Design the bearing for a small steel wheel on a mason's tool. It runs in wet mortar and sand, gets rinsed in a bucket and is never greased. Measure from the face of the axle's collar, outward.

The axle is 6 mm plus 8 µm of zinc all round, and stands still. The collar is 9 mm across, and a retaining washer faces it at 17.3 mm; leave about 0.3 mm of end play. The wheel has two plated shells of 1 mm steel. The inner one lies from 0.5 to 1.5 mm and has a hexagonal hole, 9.5 mm across flats with 1 mm corners. The outer one lies from 14.5 to 15.5 mm and has a 10 mm round hole. The bearing must locate both shells and turn with them. Between them there is room for 19 mm across.

The wheel carries 125 N, centred 12.3 mm out. 40,000 are needed yearly, from a two-part tool.

Acetal runs dry on steel and takes up little water, and moulding gives the hexagon, the shoulders and the bore in one shot. At 17 mm long the bush fills the space less the end play. Its mean pressure is 125 / (6 × 17) = 1.2 MPa, and about 3 MPa at the outer end, since the load sits 3.8 mm off its middle.

A 12 mm barrel between the shells gives each a shoulder to stop against. The hexagon and the round end are 0.08 mm over their holes, for a press fit, and the hexagon makes the bush turn on the axle and not in the thin sheet.

Pressing in closes the ends of the bore by about 0.1 mm. So it is moulded at 6.35 mm, which leaves some 0.23 mm of play on the plated axle, enough to rinse. Walls stay under 3 mm, the barrel tapers 1 degree for release, and chamfered ends lead the bush into the shells.

The model, in CadQuery:

```python
"""Bush. z runs outward along the axle, and the collar's face is at z = -4: add 4 mm to get the brief's measures."""

import math

import cadquery as cq

SHEET = 1
DISH_Z = 11.5
HUB_H = 3.5
SHELL_HOLE = 10
KEY_AF, KEY_FLATS, KEY_R = 9.5, 6, 1  # hexagonal hole in the hub, which drives the bush
BUSH_D, BUSH_BORE, BUSH_L, BUSH_PROUD, BUSH_DRAFT, BUSH_GRIP = 12, 6.35, 17, 0.5, 1, 0.08  # the bore is moulded wide, as the shells close its ends
CHAMFER = 0.3
BARREL_FROM, BARREL_TO = SHEET - HUB_H, DISH_Z - SHEET
BUSH_FROM = -HUB_H - BUSH_PROUD
BUSH_TO = BUSH_FROM + BUSH_L


# The wheel's plain bearing, which runs dry and is rinsed clean. Each end is pressed into a shell, up to the barrel
bush = (
    cq.Workplane("XY", origin=(0, 0, BUSH_FROM))
    .polygon(KEY_FLATS, (KEY_AF + BUSH_GRIP) / math.cos(math.pi / KEY_FLATS))
    .extrude(BARREL_FROM - BUSH_FROM)
    .edges("|Z")
    .fillet(KEY_R + BUSH_GRIP / 2)
    .faces(">Z")
    .workplane()
    .circle(BUSH_D / 2)
    .extrude(BARREL_TO - BARREL_FROM, taper=BUSH_DRAFT)
    .faces(">Z")
    .workplane()
    .circle((SHELL_HOLE + BUSH_GRIP) / 2)
    .extrude(BUSH_TO - BARREL_TO)
    .faces(">Z")
    .workplane()
    .hole(BUSH_BORE)
    .faces("<Z or >Z")
    .edges()
    .chamfer(CHAMFER)
)

result = bush
```
